- Job: take the turner's key at the rim of a lathe chuck and turn the drive ring inside, 7:1. Distances run outward from the chuck's axis.
- Bearings: a 34 bore in the wall, from 101.5 to the rim at 125, and a 12 bore in the hub, from 43.5 to 57.5. It goes in from outside.
- Ring: 84 bevel teeth, module 2.25, pressure angle 30°, addendum 1.55, teeth 0.45 thinner than half a pitch, from 72 outward. Its cone's apex lies on the chuck's axis.
- A fixed 6.5 pin crosses at 114, its centre 17 from the pinion's axis, and must hold it against 1.2 kN outward.
- Key: 11.8 square, 15.5 across the corners, up to 22 of full square.
- Torque: 176 N m at most, half that daily.
- Nothing may stand proud of the rim. 18,000 a year.

Everything has to pass a 34 mm bore, so the 12 teeth measure 33.2 at their large end and the journal 33.95. Bar stock suits such a slim round piece. 20MnCr5, case-hardened to about 60 HRC, gives hard flanks over a tough core.

- **Teeth:** addendum 2.3 and 0.45 extra thickness. The long addendum keeps contact away from the base circle, where a 12-tooth gear is weak.
- **Inner neck:** 17 mm with a 1.2 fillet. The tooth force is about 16.6 kN, and 0.455 of it goes to the pilot, 20 mm away: 7.6 kN × 20 mm / 482 mm³ ≈ 315 MPa. The pilot's root works about as hard.
- **Outer neck:** 20 mm, where the tooth cutter runs out.
- **Socket:** 12 square, 18 deep, with an 18 mm countersink to guide the key. The hole is drilled 4 mm deeper for the broach's chips.
- **Groove:** half-round, 6.8 wide, so the pinion turns freely past the pin. About 5 mm of wall remains to the socket's corners.
- **Outer end:** flat at 123.5, to stay within the round rim. Its edge is 16 mm off the pinion's axis, so an end at 124 would reach √(124² + 16²) = 125.03, and about 125.2 when the pinion slides out the 0.15 mm that the pin allows: 0.2 mm proud. At 123.5, with the same slide, the edge reaches √(123.65² + 16²) ≈ 124.7, 0.3 mm inside the rim.

The part in CadQuery (millimetres):

```python
"""Pinion."""

from math import acos, asin, atan2, cos, hypot, pi, radians, sin, tan
import cadquery as cq

PLAY = 0.05
MODULE, PINION_TEETH, RING_TEETH, PRESSURE_ANGLE, BACKLASH = 2.25, 12, 84, 30, 0.25
ADDENDUM = {PINION_TEETH: 2.3, RING_TEETH: 1.55}  # a long addendum keeps the contact away from the pinion's base circle
FLANK_DEPTH = {PINION_TEETH: 1.25, RING_TEETH: 2.05}  # from the pitch line down to the round root
THICKER = {PINION_TEETH: 0.45, RING_TEETH: -0.45}  # than half a pitch
TOE, HEEL = 72, 99  # the ends of the pinion's teeth, from the chuck's axis; the ring's run on to its rim
CONE = MODULE / 2 * hypot(PINION_TEETH, RING_TEETH)
PINION_D = 34
PINION_END = 123.5  # keeps the flat end's edge within the round rim
PINION_EDGE = 1
SQUARE, SOCKET_MOUTH, SOCKET_CORNER = 12, 18, 0.8  # key square 12
SOCKET_H, SOCKET_DRILL, SOCKET_DRILL_H = 18, 12.3, 22
PILOT_D = 12
PILOT_END = 45.5
PILOT_SHOULDER = 59
TOE_NECK_D, TOE_FILLET, HEEL_NECK_D, HEEL_FILLET, JOURNAL_START = 17, 1.2, 20, 1.5, 104
GROOVE_AT, GROOVE_W = 114, 6.8  # half-round, for the fixed pin
RETAINER_OFFSET = PINION_D / 2


def turned(section):
    """A solid of revolution about z, from (radius, height) corners."""
    return cq.Workplane("XZ").polyline(section).close().revolve(360, (0, 0, 0), (0, 1, 0))


def cone_angle(teeth):
    return asin(MODULE * teeth / 2 / CONE)


def tip_slope(teeth):
    """Radius over height of a gear's tip cone."""
    return tan(cone_angle(teeth) + atan2(ADDENDUM[teeth], CONE))


def flank(teeth, count=7):
    """An involute flank on the back cone, root to tip: (height over the pitch line, half width of the gap)."""
    pitch_r = MODULE * teeth / 2 / cos(cone_angle(teeth))
    pressure = radians(PRESSURE_ANGLE)
    base_r = pitch_r * cos(pressure)
    low, high = pitch_r - FLANK_DEPTH[teeth], pitch_r + 1.1 * ADDENDUM[teeth]
    points = []
    for i in range(count):
        r = low + (high - low) * i / (count - 1)
        local = acos(base_r / r)
        angle = (pi * MODULE + BACKLASH - 2 * THICKER[teeth]) / 4 / pitch_r + tan(local) - local - tan(pressure) + pressure
        points.append((r * cos(angle) - pitch_r, r * sin(angle)))
    return points


def root(teeth):
    """The arc that joins the two flanks of a gap: the height of its centre, and its radius."""
    (h, t), (next_h, next_t) = flank(teeth, 60)[:2]
    rise = t * (next_t - t) / (next_h - h)
    return h + rise, hypot(t, rise)


def back_cone(teeth, share):
    """The plane square to the pitch line at this share of the cone distance; its x points to the tips."""
    along = cq.Vector(sin(cone_angle(teeth)), 0, cos(cone_angle(teeth)))
    return cq.Plane(origin=along * (CONE * share), xDir=(along.z, 0, -along.x), normal=along)


def tooth_gap(teeth):
    """One gap with a round root, tapering toward the apex at the origin."""
    centre, radius = root(teeth)
    wires = []
    for share in ((TOE - 2) / CONE, (HEEL + 4) / CONE):
        left = [(h * share, t * share) for h, t in flank(teeth)]
        right = [(h, -t) for h, t in left]
        wires.append(
            cq.Workplane(back_cone(teeth, share))
            .spline(left)
            .lineTo(2 * ADDENDUM[teeth] * share, 0)
            .lineTo(*right[-1])
            .spline(right[::-1])
            .threePointArc(((centre - radius) * share, 0), left[0])
            .close()
            .val()
        )
    return cq.Workplane(obj=cq.Solid.makeLoft(wires, True))


def circles(radius):
    """Picks the round edges of this radius."""
    return lambda e: e.geomType() == "CIRCLE" and abs(e.radius() - radius) < 1e-4


pilot, journal, slope, edge = (PILOT_D - PLAY) / 2, (PINION_D - PLAY) / 2, tip_slope(PINION_TEETH), PINION_EDGE
pinion = turned([
    (0, PILOT_END), (pilot - edge, PILOT_END), (pilot, PILOT_END + edge), (pilot, PILOT_SHOULDER),
    (pilot + edge, PILOT_SHOULDER + edge), (TOE_NECK_D / 2, TOE), (TOE * slope, TOE), (HEEL * slope, HEEL),
    (HEEL_NECK_D / 2, HEEL), (HEEL_NECK_D / 2, JOURNAL_START), (journal, JOURNAL_START),
    (journal, PINION_END - edge), (journal - edge, PINION_END), (0, PINION_END),
])
pinion = pinion.edges().filter(circles(HEEL_NECK_D / 2)).fillet(HEEL_FILLET)
pinion = pinion.edges().filter(circles(TOE_NECK_D / 2)).fillet(TOE_FILLET)

groove = (
    cq.Workplane("XZ")
    .moveTo(RETAINER_OFFSET, GROOVE_AT)
    .circle(GROOVE_W / 2)
    .revolve(360, (0, 0, 0), (0, 1, 0))
)
pinion = pinion.cut(groove)

gap = tooth_gap(PINION_TEETH)
for i in range(PINION_TEETH):
    pinion = pinion.cut(gap.rotate((0, 0, 0), (0, 0, 1), 360 / PINION_TEETH * i))

# Key socket: drilled, countersunk and broached square
drill_r, mouth_r = SOCKET_DRILL / 2, SOCKET_MOUTH / 2
drilled = turned([
    (0, PINION_END),
    (mouth_r, PINION_END),
    (drill_r, PINION_END - (mouth_r - drill_r)),
    (drill_r, PINION_END - SOCKET_DRILL_H),
    (0, PINION_END - SOCKET_DRILL_H - drill_r / tan(radians(70))),  # 140 degree point
])
broached = (
    cq.Workplane("XY", origin=(0, 0, PINION_END))
    .rect(SQUARE, SQUARE)
    .extrude(-SOCKET_H)
    .edges("|Z")
    .fillet(SOCKET_CORNER)
)
pinion = pinion.cut(drilled).cut(broached)

result = pinion
```
